At the tail of a drone, one part has to carry the video antenna and both control antennas, clear of the body.

Datum: on the lower body plate's upper face, midway between two round posts; y to the rear, z up.
- The posts are 6 mm in diameter and stand at x = ±27, between plates 30 mm apart. The part may use them as its only support.
- Video antenna: SMA bulkhead jack with 6.35 mm thread and an 8 mm hexagon, 2 mm thick, behind the panel. Panel face through (0, -3, 19), facing up and back at 45°. The jack must not turn when the antenna is screwed on.
- The upper plate is open above it, 32 mm wide.
- Control antennas: two whips with 3 mm roots, pointing outward along x at y = 32, z = 6. Each has a 1.2 mm coaxial lead from the body.
- The video antenna is 180 mm long and weighs 18 g: 0.35 N at 2 g.
- Must not screen radio waves.
- 300 a year.

Radio waves rule out metal and carbon fibre. The shape has a sloping panel, upright sleeves and level prongs, which would need slides in a mould, so at 300 a year I print it in PA12 powder, without supports.

Two sleeves, 11 mm outside with 6.4 mm bores, slip over the posts. They are 29.7 mm high, so the plates trap them with 0.3 mm of play and no screws are needed. A 3 mm web, 50 mm wide, joins them and slopes at 45° to form the panel. Even with its whole weight at the tip, the antenna loads it with only 0.35 N × 180 mm = 0.06 N m.

The jack passes through a 6.7 mm hole. Behind it, a hexagon pocket 8.3 mm across and 2 mm deep, in a 14 mm boss, keeps it from turning.

Prongs 7 mm square reach back to the whips, which are glued into 3.3 mm cross holes. Two 3.5 mm holes in the web's upright part let the coaxial leads through.

The part in CadQuery (millimetres):

```python
"""Antenna mount. Slides over the two tail standoffs; carries the SMA jack and both control antennas.

Drawn in the drone's coordinates: the brief's datum lies at (0, 227, 19), with the same axes."""

import math
import cadquery as cq

LEAD_IN = 0.5
TUBE = 30
TUBE_Z0 = 19
TAIL_POST = (27, 227)
TAIL_POSTS = [(side * TAIL_POST[0], TAIL_POST[1]) for side in (1, -1)]
ANTENNA_AT = (0, 224, 38)
ANTENNA_LEAN = 45
SMA_HOLE = 6.7
SMA_PAD = 3
SMA_FLANGE, SMA_POCKET, SMA_BOSS = 2, 8.3, 14  # a hexagon pocket behind the pad keeps the jack from turning
SLEEVE_D, SLEEVE_BORE, SLEEVE_H, PRONG_D = 11, 6.4, TUBE - 0.3, 7
DIPOLE_Y, DIPOLE_Z, DIPOLE_SPAN, DIPOLE_ROOT = 259, 25, 162, 3  # each whip is a whole sleeve dipole, half a wave long at 2.4 GHz
COAX_HOLE_X, COAX_HOLE_Z = 17, 23


def antenna_plane():
    lean = math.radians(ANTENNA_LEAN)
    return cq.Plane(origin=ANTENNA_AT, xDir=(1, 0, 0), normal=(0, math.cos(lean), math.sin(lean)))


y, z, rise, inset = ANTENNA_AT[1], ANTENNA_AT[2], 10.5, SMA_PAD / math.sqrt(2)
web = [(y - rise, z + rise), (y + rise, z - rise), (y + rise, TUBE_Z0), (y + rise - SMA_PAD, TUBE_Z0),
       (y + rise - SMA_PAD, z - rise + SMA_PAD - 2 * inset), (y - rise - inset, z + rise - inset)]
mount = cq.Workplane("YZ").polyline(web).close().extrude(TAIL_POST[0] - 2, both=True)

sleeves = (
    cq.Workplane("XY", origin=(0, 0, TUBE_Z0))
    .pushPoints(TAIL_POSTS)
    .circle(SLEEVE_D / 2)
    .extrude(SLEEVE_H)
)
prongs = (
    cq.Workplane("XZ", origin=(0, TAIL_POST[1], 0))
    .pushPoints([(px, DIPOLE_Z) for px, _ in TAIL_POSTS])
    .rect(PRONG_D, PRONG_D)
    .extrude(TAIL_POST[1] - DIPOLE_Y - PRONG_D / 2)
    .edges("|Y")
    .fillet(2)
)
mount = mount.union(sleeves).union(prongs)

bore = [(0, 0), (SLEEVE_BORE / 2 + LEAD_IN, 0), (SLEEVE_BORE / 2, LEAD_IN), (SLEEVE_BORE / 2, TUBE), (0, TUBE)]
for px, py in TAIL_POSTS:
    mount = mount.cut(
        cq.Workplane("XZ", origin=(px, py, TUBE_Z0))
        .polyline(bore)
        .close()
        .revolve(360, (0, 0, 0), (0, 1, 0))
    )

boss = (
    cq.Workplane(antenna_plane())
    .workplane(offset=-SMA_PAD - SMA_FLANGE)
    .circle(SMA_BOSS / 2)
    .extrude(SMA_FLANGE + SMA_PAD / 2)
)
pocket = (
    cq.Workplane(antenna_plane())
    .workplane(offset=-SMA_PAD)
    .polygon(6, SMA_POCKET / math.cos(math.pi / 6))
    .extrude(-SMA_FLANGE)
)
sma_hole = cq.Workplane(antenna_plane()).circle(SMA_HOLE / 2).extrude(1.5 * SMA_PAD, both=True)
mount = mount.union(boss).cut(pocket).cut(sma_hole)

dipoles = (
    cq.Workplane("YZ")
    .center(DIPOLE_Y, DIPOLE_Z)
    .circle(DIPOLE_ROOT / 2 + 0.15)
    .extrude(DIPOLE_SPAN / 2, both=True)
)
coax_holes = (
    cq.Workplane("XZ", origin=(0, y + rise, 0))
    .pushPoints([(side * COAX_HOLE_X, COAX_HOLE_Z) for side in (1, -1)])
    .circle(1.75)
    .extrude(1.5 * SMA_PAD, both=True)
)
result = mount.cut(dipoles).cut(coax_holes)
```
